- Keeps two sealed lead batteries from sliding about on the metal floor of a mobile robot's equipment tub. Straps from above hold them down.
- Datum: the tub's axis, on its floor.
- Batteries: 151 (x) by 98 (y), 95 high, 3.6 kg each, centred at y +70 and -70.
- Strap screws: M4 x 12, into nuts in the floor at x ±92, y ±70. The strap's feet are 1.5 thick, reach out to x ±101, and may lie on this part.
- A sensor bracket stands between the batteries: 88 long in x, 28 wide, on the axis.
- Cable grommets, 31 across, sit in the floor at x ±120, y ±86.
- It comes in from above through a 328 mm round opening.
- Load: 35 N sideways from each battery, when the robot is laid on its side.
- 30 a year.

A flat frame round the feet of both batteries is enough, because the straps take the lift. ABS sheet does not conduct, so it cannot short a dropped lead, and it stands up to battery acid. It is routed from 5 mm sheet in one piece, with no mould; a 3 mm cutter gets into the openings' 2 mm corners and the screw holes. It is not for the laser, which melts the edges of ABS and drives hydrogen cyanide out of it.

Each opening is 152 x 99, which leaves half a millimetre round the battery. A 94 mm long cut-out joins the openings in the middle and clears the sensor bracket by 3 mm at each end.

The sides stop at x ±102: far enough to carry the strap's feet, and 2.5 mm short of the grommets' flanges. The corners are trimmed to a 156 mm radius, so the frame passes the round opening flat.

The strap screws go through 4.5 mm holes in the frame, so it needs no fastening of its own. Strap and frame take 6.5 mm of their 12, which leaves 5.5 for floor and nut.

The model, in FreeCAD:

```python
"""Battery frame."""

import FreeCAD as App
import Part
from FreeCAD import Vector

SIDES = (-1, 1)  # left, right
CLEAR = {3: 3.4, 4: 4.5, 5: 5.5, 6: 6.6, 8: 9, 10: 10.5}
POT_FOOT = 44
BATTERY = (151, 98, 95)
BATTERY_Y = 70
FRAME_T, FRAME_HALF, FRAME_R = 5, (102, 132), 156
STRAP_SCREW_X = 92
STRAP_SCREWS = [(a * STRAP_SCREW_X, b * BATTERY_Y) for a in SIDES for b in SIDES]


def centred_box(length, width, height, y=0):
    return Part.makeBox(length, width, height, Vector(-length / 2, y - width / 2, 0))


def battery_frame(thick):
    frame = centred_box(2 * FRAME_HALF[0], 2 * FRAME_HALF[1], thick)
    frame = frame.common(Part.makeCylinder(FRAME_R, thick))

    cutters = []
    for s in SIDES:
        pocket = centred_box(BATTERY[0] + 1, BATTERY[1] + 1, thick, s * BATTERY_Y)
        upright = [e for e in pocket.Edges if e.BoundBox.ZLength > thick / 2]
        cutters.append(pocket.makeFillet(2, upright))
    cutters.append(centred_box(2 * POT_FOOT + 6, 2 * BATTERY_Y, thick))
    for x, y in STRAP_SCREWS:
        cutters.append(Part.makeCylinder(CLEAR[4] / 2, thick, Vector(x, y, 0)))

    for cutter in cutters:
        frame = frame.cut(cutter)
    return frame.removeSplitter()


result = battery_frame(FRAME_T)
Part.show(result)
```
